The moving jaw of a band saw's vise slides 475 mm over a flat table, and needs a base that ties it to the slide under the table and keeps it square and upright. From the jaw's clamping face, x to the rear, and the slot's centreline, the jaw plate takes up the first 22 mm; the slide offers M12 threads at x = 52 and 112 and a tongue 19.9 mm wide, which stands 5 mm above the table from x = 30 to 135, and two 15 mm ribs that brace the jaw stand on the base with their middles 68 mm to one side and 82 mm to the other. A 300 mm round bar pushes back with the vise's full 9.8 kN at 150 mm above the table, among chips and cutting fluid; 150 a year are required.

The bar pushes high on the jaw, so the jaw wants to tip backward over the heel of its base. I make the base 110 mm long, which puts the heel at x = 132, 80 mm behind the front screw. Taken alone, that screw then holds 9,800 x 150 / 80 = 18.4 kN, which an M12 can bear.

It is sawn from S355 flat bar, 180 mm wide across the slot and 25 mm thick. The width just carries the outer rib, whose far face lies 89.5 mm from the centreline.

A groove of 20 x 5 mm runs the full length and sits on the slide's tongue. With 0.1 mm of play over 102 mm of shared length, it keeps the jaw square, and the two 13.5 mm holes need not locate anything.

The groove is milled after welding and stress relief, in one setting with the sole and 5 mm deep from it; the skim takes up to 1 mm off the bar's thickness, which the base can spare. Then it sits on a key while the jaw's face is milled, so sole and face are both true to the slot.

CAD program (build123d, mm):

```python
"""Jaw foot. The jaw's clamping face is at x = 0 and the rear lies toward -x; the table's top is at z = 0."""

import math
from build123d import *

SLOT_W = 20
JAW_T = 22
JAW_FOOT_L = 110
JAW_FOOT_W = 180
JAW_FOOT_T = 25
JAW_BOLT_XS = (-112, -52)  # from the jaw's face
JAW_KEY_H = 5  # the slide's tongue stands so far into the jaw's foot, and keeps the jaw square
CLEAR = {4: 4.5, 5: 5.5, 6: 6.6, 8: 9, 10: 11, 12: 13.5, 16: 17.5, 20: 22}  # clearance holes
Z = Vector(0, 0, 1)
CUT = Mode.SUBTRACT


def corners(x0, x1, y0, y1, r=0):
    return [(x0, y0, r), (x1, y0, r), (x1, y1, r), (x0, y1, r)]


def sketch(points):
    """A face through corners (x, y) or (x, y, radius)."""
    spots, runs = [Vector(*p[:2]) for p in points], []
    for k, p in enumerate(points):
        here, r = spots[k], p[2] if len(p) > 2 else 0
        a, b = (spots[k - 1] - here).normalized(), (spots[(k + 1) % len(spots)] - here).normalized()
        half = math.radians(a.get_angle(b)) / 2
        runs.append([here + a * r / math.tan(half), here + (a + b).normalized() * (r / math.sin(half) - r), here + b * r / math.tan(half)] if r else [here])
    edges = []
    for run, following in zip(runs, runs[1:] + runs[:1]):
        if len(run) > 1:
            edges.append(Edge.make_three_point_arc(*run))
        if (following[0] - run[-1]).length > 1e-6:
            edges.append(Edge.make_line(run[-1], following[0]))
    return Face(Wire(edges))


def pad(points, z0, z1, mode=Mode.ADD):
    """Extrudes an outline in (x, y) from z0 to z1."""
    extrude(Pos(0, 0, z0) * sketch(points), z1 - z0, dir=Z, mode=mode)


def block(x0, x1, y0, y1, z0, z1, r=0, mode=Mode.ADD):
    pad(corners(x0, x1, y0, y1, r), z0, z1, mode)


def holes(d, places=((0, 0),)):
    """Through holes along z."""
    with Locations(*places):
        Hole(d / 2)


with BuildPart() as foot:
    block(-JAW_T - JAW_FOOT_L, -JAW_T, -JAW_FOOT_W / 2, JAW_FOOT_W / 2, 0, JAW_FOOT_T)
    block(-JAW_T - JAW_FOOT_L, -JAW_T, -SLOT_W / 2, SLOT_W / 2, 0, JAW_KEY_H, mode=CUT)
    holes(CLEAR[12], [(x, 0) for x in JAW_BOLT_XS])

result = foot.part
```
